Both legs of a walking toy slide and swing on one fixed cross pin. Holes and slots will be sized to suit your diameter. Distances are from the toy's middle, the same on both sides unless stated.
- The pin is gripped only in the right wall of the plastic motor frame, from 8.0 to 11.8 mm. The left wall steadies it loosely.
- Plastic sleeves surround it out to 21.5 mm. They taper from Ø5 to Ø4.7 mm outside and need at least 0.9 mm of wall.
- Each leg's slotted wall lies from 21.7 to 22.9 mm. The legs float by up to 0.5 mm and must never drop off.
- Load: 42 N across the pin at one leg, when 110 N rests on its foot 10 mm off the leg's line.
- It is pushed into the right wall first; the left wall and both legs then slide on over its ends.
- 100,000 a year.

The sleeves leave room for about Ø2.5 mm with some clearance, so strength has to come from the steel. At the right leg the pin stands out 10.5 mm from its grip to the middle of the slotted wall: 42 × 10.5 / 1.53 mm³ = 288 MPa. Soft wire would be close to a permanent bend, and a bent pin makes the leg bind. Boron steel 23MnB4, quenched and tempered, has ample reserve.

A plain shape is enough. The legs only need a smooth round surface, and a head would stop a leg from sliding on over the end. It is 49 mm long, so each end reaches 24.5 mm, 1.6 mm past the slotted wall and well beyond the leg's float.

Both ends have a 0.3 mm chamfer, which leads the pin into the press fit. It is cut from wire and pointed in a heading machine, then hardened and tumbled.

The model, in OpenSCAD:

```openscad
// Guide pin.

$fn = 96;

guide_d = 2.5;
guide_length = 49;
chamfer = 0.3;

// Half a section (radius, z), to be revolved about z.
module shaft_profile(half, d) {
    r = d / 2;
    polygon([
        [0, -half],
        [r - chamfer, -half],
        [r, chamfer - half],
        [r, half - chamfer],
        [r - chamfer, half],
        [0, half]
    ]);
}

rotate_extrude()
    shaft_profile(guide_length / 2, guide_d);
```
